Two of these pins hang from a watch's regulator and straddle the outer coil of the hairspring. Turning the regulator moves them along the coil and changes the rate. Depths are measured down from the regulator's underside.

- Regulator: spring steel, 0.25 mm thick, with two 0.2 mm holes at radii of 4.4 and 4.9 mm from the balance's axis.
- Hairspring: strip 0.0415 mm thick, at a radius of 4.65 mm, lying 1.3 to 1.5 mm deep.
- Balance arms pass 1.7 mm deep.
- The strip should have about 0.01 mm of freedom on each side, and must not slip out under the pins.
- Forces are tiny; the pins must stay put when the regulator is moved.
- With two in each watch, 600 a year are needed.

The holes are 0.5 mm apart, but the strip needs a gap of only 0.06. Plain 0.2 mm pins would leave 0.3. Moving the holes together to suit them would leave a web of about 0.06 mm between them, too thin to press into.

So each pin is stepped. Its upper end is 0.21 mm and presses 0.01 tight into the regulator, standing 0.05 mm through. Below, it is 0.44 mm thick, which leaves 0.06 mm between the pair. The shoulder meets the regulator's underside and sets the depth.

The thick part is 1.6 mm long. It reaches 0.1 mm below the strip and stops 0.1 mm above the balance's arms. Free-cutting brass is enough for such a light touch, and the pin is turned complete from bar.

CAD program (FreeCAD, mm):

```python
"""Curb pin. Its thick end stands 0.01 from the hairspring.

z runs up from the watch's main plate; the regulator's underside is at COCK_TOP.
"""

import FreeCAD as App
import Part
from FreeCAD import Vector

FINE_TIGHT = 0.01
COCK_TOP = 2.9
HAIR_Z, HAIR_REACH = 1.4, 0.1  # the height of the hairspring's lower edge, and how far the pin reaches below it; the pin still clears the balance's arms
INDEX_T = 0.25
CURB_D = 0.2
CURB_HEAD = 0.44

head = Part.makeCylinder(
    CURB_HEAD / 2,
    COCK_TOP - (HAIR_Z - HAIR_REACH),
    Vector(0, 0, HAIR_Z - HAIR_REACH),
)
shank = Part.makeCylinder(
    (CURB_D + FINE_TIGHT) / 2,
    INDEX_T + 0.05,
    Vector(0, 0, COCK_TOP),
)

result = head.fuse(shank)
Part.show(result)
```
